The elbow of a robot arm has a window at the back, through which a motor is fitted. The motor's tail stands out of it and needs a weatherproof cover.

Datum is the forearm's axis where it crosses the elbow's machined rear face. The window runs from 88 below to 52 above, 95 wide, and narrows to 54 at the top. The face round it is 136 wide, from 99 below to 68 above, with an arched top. M4 threads stand at ±60 across and 6 below, and at ±54 across and 68 below.

The motor's centre is 52 below the datum. Its Ø56 end stands 30 mm out of the face, and a plug reaches 36 above its centre. Cables need a little room there.

The cover meets water jets and knocks, rides on a moving arm, and is seen by every customer. 300 a year.

This is a deep shell with an arched outline, wanted 300 times a year. A deep-drawing or die-casting tool would not pay for itself at that number, so I sand cast it in A356, which is also light enough to ride on the arm.

The cover stands 42 mm off the joint. With a 4.5 mm wall that leaves 37.5 inside, or 7.5 mm behind the middle of the motor. It follows the elbow's face just inside its edge and narrows toward the back, so the pattern draws. The outer edge is rounded by 30 mm, which sheds water and knocks.

Four bosses carry the screws. Ø15 recesses bring the heads down to 12 mm from the joint, so short M4 screws will do.

The rim is faced flat and laid in liquid sealant. The top of the arch lies 73 mm above the nearest screws, so the seal there depends on the sealant and a stiff rim. Paint finishes it.

The part in build123d (millimetres):

```python
"""Rear cover. x points forward into the elbow and z up; the brief's datum is at x = 18, z = 180."""

import math
from bisect import bisect
from itertools import accumulate
from typing import NamedTuple
from build123d import *

ELBOW_OFFSET = 180  # the forearm's axis above the origin
XP = (1, 0, 0)
XN = (-1, 0, 0)
YP = (0, 1, 0)
UP = (Align.CENTER, Align.CENTER, Align.MIN)
DOWN = (Align.CENTER, Align.CENTER, Align.MAX)
STOCK = 3  # on cast faces that are machined
LEAD_IN = 0.6  # chamfer at seats and spigots
PITCH = {3: 0.5, 4: 0.7, 5: 0.8, 6: 1, 8: 1.25, 10: 1.5, 12: 1.75, 14: 2, 16: 1.5, 20: 1.5, 25: 1.5}
TAP_DRILL = {3: 2.5, 4: 3.3, 5: 4.2, 6: 5, 8: 6.8, 10: 8.5, 12: 10.2, 16: 14.5, 20: 18.5}
CLEAR = {3: 3.4, 4: 4.5, 5: 5.5, 6: 6.6, 8: 9, 10: 11, 12: 13.5, 14: 15.5}


class Cut(NamedTuple):
    """A machined feature. A face or spigot is cleared from depth above its points; all else goes in by depth."""

    name: str
    kind: str  # face, spigot, edge, pocket, slot (an arc through its three points), seat, bore, sink, drill, ream, tap
    way: tuple  # toward the tool
    at: list
    size: object  # a diameter, (long, wide, corner radius), or a spigot's (diameter, diameter cleared)
    depth: float = 2 * STOCK
    cored: float = 0  # diameter that is open before the cut


def facing(point, way):
    """The plane at a point that looks along way; its x is the piece's x, or y if it looks along x."""
    return Plane(origin=point, x_dir=YP if abs(way[0]) > 0.5 else XP, z_dir=way)


def shifted(points, way, by):
    return [tuple(Vector(p) + Vector(way) * by) for p in points]


def drilled_depth(cut):
    """A tapped hole is drilled three pitches past its thread."""
    return cut.depth + 3 * PITCH[cut.size]


def machine(cuts):
    """Takes the features out of the part that is being built."""
    for cut in cuts:
        if cut.kind == "slot":
            add(arc_slot(cut), mode=Mode.SUBTRACT)
            continue
        with Locations(*[facing(p, cut.way).location for p in cut.at]):
            align = UP if cut.kind == "face" else DOWN
            if cut.kind == "spigot":
                r, far, high = cut.size[0] / 2, cut.size[1] / 2, cut.depth
                add(turned([(r, 0), (far, 0), (far, high + STOCK), (r - LEAD_IN, high + STOCK), (r - LEAD_IN, high), (r, high - LEAD_IN)]), mode=Mode.SUBTRACT)
            elif isinstance(cut.size, tuple):
                add(slab(*cut.size, cut.depth if cut.kind == "face" else -cut.depth), mode=Mode.SUBTRACT)
            elif cut.kind == "seat":
                r = cut.size / 2
                add(turned([(0, 0), (r + LEAD_IN, 0), (r, -LEAD_IN), (r, -cut.depth), (0, -cut.depth)]), mode=Mode.SUBTRACT)
            elif cut.kind == "tap":
                r, core, floor = cut.size / 2, TAP_DRILL[cut.size] / 2, -drilled_depth(cut)
                add(turned([(0, 0), (r, 0), (r, -cut.depth), (core, -cut.depth), (core, floor), (0, floor)]), mode=Mode.SUBTRACT)
            else:
                Cylinder(cut.size / 2, cut.depth, align=align, mode=Mode.SUBTRACT)


def arc_slot(cut):
    mouth = facing(cut.at[1], cut.way)
    with BuildPart(mode=Mode.PRIVATE) as solid:
        with BuildSketch(mouth):
            SlotArc(Edge.make_three_point_arc(*[mouth.to_local_coords(Vector(p)) for p in cut.at]), cut.size)
        extrude(amount=cut.depth, dir=-mouth.z_dir)
    return solid.part


def turned(profile, corners=(), at=Plane.XY):
    """A solid of revolution about z through (radius, z) points; corners lists (point, radius) to round."""
    with BuildPart(mode=Mode.PRIVATE) as solid:
        with BuildSketch(Plane.XZ) as half:
            with BuildLine():
                Polyline(*profile, close=True)
            make_face()
            for point, radius in corners:
                fillet(half.vertices().sort_by_distance(point)[0], radius)
        revolve(axis=Axis.Z)
    return at.location * solid.part


def slab(long, wide, corner, high, taper=0, at=Plane.XY):
    """A block with round corners that stands on a plane, or hangs under it."""
    with BuildPart(mode=Mode.PRIVATE) as solid:
        with BuildSketch(at):
            RectangleRounded(long, wide, corner)
        extrude(amount=high, taper=taper)
    return solid.part


def outline_at(x, y0, y1, z0, z1, n, mid, slope, side):
    """The outline across X at x: y0 to y1 wide at height mid, z0 to z1 high. n: 2 an ellipse, 3 full, 6 nearly square; (above, below) if they differ. Both halves lean in from mid by slope, the draft."""
    y, half, edges = (y0 + y1) / 2, (y1 - y0) / 2, []
    for high, power in zip((z1 - mid, z0 - mid), n if isinstance(n, tuple) else (n, n)):
        if abs(high) < 1e-6:
            edges.append(Edge.make_line((x, y1, mid), (x, y0, mid)))
            continue
        lean = min(slope * abs(high), 0.6 * half)
        turns = [k * math.pi / 400 for k in range(401)]
        rise = [abs(math.sin(t)) ** (2 / power) if 0 < k < 400 else 0 for k, t in enumerate(turns)]
        fine = [Vector(x, y + (half - lean * r) * math.copysign(abs(math.cos(t)) ** (2 / power), math.cos(t)), mid + high * r) for t, r in zip(turns, rise)]
        run = [0, *accumulate((b - a).length for a, b in zip(fine, fine[1:]))]
        spots = [(bisect(run, s := run[-1] * k / 12) - 1, s) for k in range(1, 12)]
        points = [fine[0], *(fine[i] + (fine[i + 1] - fine[i]) * ((s - run[i]) / (run[i + 1] - run[i])) for i, s in spots), fine[-1]]
        ways = [Vector(0, -lean, way * high).normalized() * (run[-1] / 12) for way in (1, -1)]
        edges.append(Edge.make_spline(points, ways, parameters=list(range(13)), scale=False))
    return Wire([edges[side < 0], Edge.make_line((x, y0, mid), (x, y1, mid))] if side else edges)


def rounded(s, depth, how):
    """Rows that close the end s over depth: a "dome", a barrel about "y" or "z" (which narrows at its tip, for draft), or "flat" with an edge of that radius."""
    x, y0, y1, z0, z1, n, mid = s
    y, out = (y0 + y1) / 2, []
    for f in (0.12, 0.2, 0.3, 0.4, 0.5, 0.6, 0.7, 0.8, 0.87, 0.93, 0.97, 0.99, 1):
        fy, fz = {"dome": (f, f), "y": (1, f), "z": (f, 1 - (1 - f) ** 4 * 1.3), "flat": (1, 1)}[how]
        edge = abs(depth) * (1 - f) * (how == "flat")
        out.append((x + depth * (1 - math.sqrt(1 - f * f)), y + (y0 - y) * fy + edge, y + (y1 - y) * fy - edge, mid + (z0 - mid) * fz + edge, mid + (z1 - mid) * fz - edge, n, mid))
    return out


def even(rows):
    """Rows at even steps, on curves that pass through the given ones and never overshoot them: a loft through uneven sections bulges."""
    flat = [(*r[:5], *(r[5] if isinstance(r[5], tuple) else (r[5], r[5])), r[6]) for r in rows]
    steps = [math.hypot(b[0] - a[0], max(abs(v - u) for u, v in zip(a[1:5], b[1:5]))) for a, b in zip(flat, flat[1:])]
    rates = [[(v - u) / h for u, v in zip(a, b)] for a, b, h in zip(flat, flat[1:], steps)]
    slopes = [rates[0], *([2 * p * q / (p + q) if p * q > 0 else 0 for p, q in zip(a, b)] for a, b in zip(rates, rates[1:])), rates[-1]]
    out, count = [], min(max(round(sum(steps) / 15), 20), 40)
    for i in range(count):
        s, k = i * sum(steps) / (count - 1), 0
        while k < len(steps) - 1 and s > steps[k]:
            s, k = s - steps[k], k + 1
        t, h = s / steps[k], steps[k]
        r = [(1 + 2 * t) * (1 - t) ** 2 * a + t * (1 - t) ** 2 * h * p + t * t * (3 - 2 * t) * b + t * t * (t - 1) * h * q for a, b, p, q in zip(flat[k], flat[k + 1], slopes[k], slopes[k + 1])]
        out.append((*r[:5], (r[5], r[6]), r[7]))
    return out


def laid(rows, wall, start, end, past):
    rows = [(*r[:5], r[5] if len(r) > 5 else 2.5, r[6] if len(r) > 6 else (r[3] + r[4]) / 2) for r in rows]
    if wall:
        slope = lambda k, i: (rows[min(k + 1, len(rows) - 1)][i] - rows[max(k - 1, 0)][i]) / (rows[min(k + 1, len(rows) - 1)][0] - rows[max(k - 1, 0)][0])
        rows = [(r[0], *(r[i] + wall * math.hypot(1, slope(k, i)) * (1 if i % 2 else -1) for i in range(1, 5)), *r[5:]) for k, r in enumerate(rows)]
    for way, how in ((1, start), (-1, end)):
        first, rest = (rows[0], rows[1:]) if way > 0 else (rows[-1], rows[-2::-1])
        first = (first[0] + way * (wall if how else -past * bool(wall)), *first[1:])
        rows = ((rounded(first, way * max(how[0] - wall, 1), how[1]) if how else [first]) + rest)[::way]
    return even(rows)


def body(rows, wall=0.0, start=None, end=None, side=0, past=1.0, draft=1.5, at=Plane.XY):
    """A smooth solid along X through rows (x, y0, y1, z0, z1, n, mid); n and mid may be left off; mid = z0 (a flat bottom) is for solid bodies with square or dome ends only.
    start, end: (depth, "dome", "y", "z" or "flat") closes that end inside the first or last x, round or with an edge radius, and the next row lies further in than depth; None cuts it square and leaves it open.
    With wall: the room inside, which runs past an open end. side: 1 or -1 gives only what lies above or below mid; a room then reaches 1 past it, so that a half shell is the one less the other. at: where X, Y and Z lie."""
    rows = [(*r[:6], r[6] - side * bool(wall)) for r in laid(rows, wall, start, end, past)]
    near = [(rows[max(k - 1, 0)], rows[min(k + 1, len(rows) - 1)]) for k in range(len(rows))]
    steep = [min(math.hypot(1, max(abs(b[1] - a[1]), abs(b[2] - a[2])) / (b[0] - a[0])), 4) for a, b in near]
    return Solid.make_loft([at * outline_at(*r, math.tan(math.radians(draft)) * s, side) for r, s in zip(rows, steep)])


ELBOW_REAR = 18
REAR_COVER_SCREWS = [(ELBOW_REAR, side * y, z) for y, z in ((60, 174), (54, 112)) for side in (-1, 1)]


def elbow_rows(rows):
    return [(x, -half, half, z0, z1, n, ELBOW_OFFSET) for x, half, z0, z1, n in rows]


COVER_WALL = 4.5
COVER_EDGE = 30
REAR_COVER_EAR = 12
REAR_COVER_END = -24
REAR_COVER_CUTS = [
    Cut("joint face", "face", XP, [(ELBOW_REAR, 0, 165)], (170, 200, 26)),
    Cut("screw holes", "drill", XP, REAR_COVER_SCREWS, CLEAR[4], 40),
    Cut("screw recesses", "sink", XN, shifted(REAR_COVER_SCREWS, XN, 44), 15, 44 - REAR_COVER_EAR),
]
REAR_COVER_ROWS = elbow_rows([(REAR_COVER_END, 65, 85, 245, (2.2, 4)), (ELBOW_REAR - 8, 66.5, 83.5, 246.5, (2.2, 4)), (ELBOW_REAR + STOCK, 67.2, 82.8, 247.2, (2.2, 4))])


def rear_cover_form():
    return body(REAR_COVER_ROWS, start=(COVER_EDGE, "flat"), draft=0)


def rear_cover_room():
    with BuildPart() as room:
        add(body(REAR_COVER_ROWS, COVER_WALL, start=(COVER_EDGE, "flat"), draft=0))
        with Locations(*[facing(p, XN).location for p in shifted(REAR_COVER_SCREWS, XP, 6)]):
            Cone(10.5, 12.5, 52, align=UP, mode=Mode.SUBTRACT)
    return room.part


with BuildPart() as cover:
    add(rear_cover_form())
    add(rear_cover_room(), mode=Mode.SUBTRACT)
    machine(REAR_COVER_CUTS)

result = cover.part
```
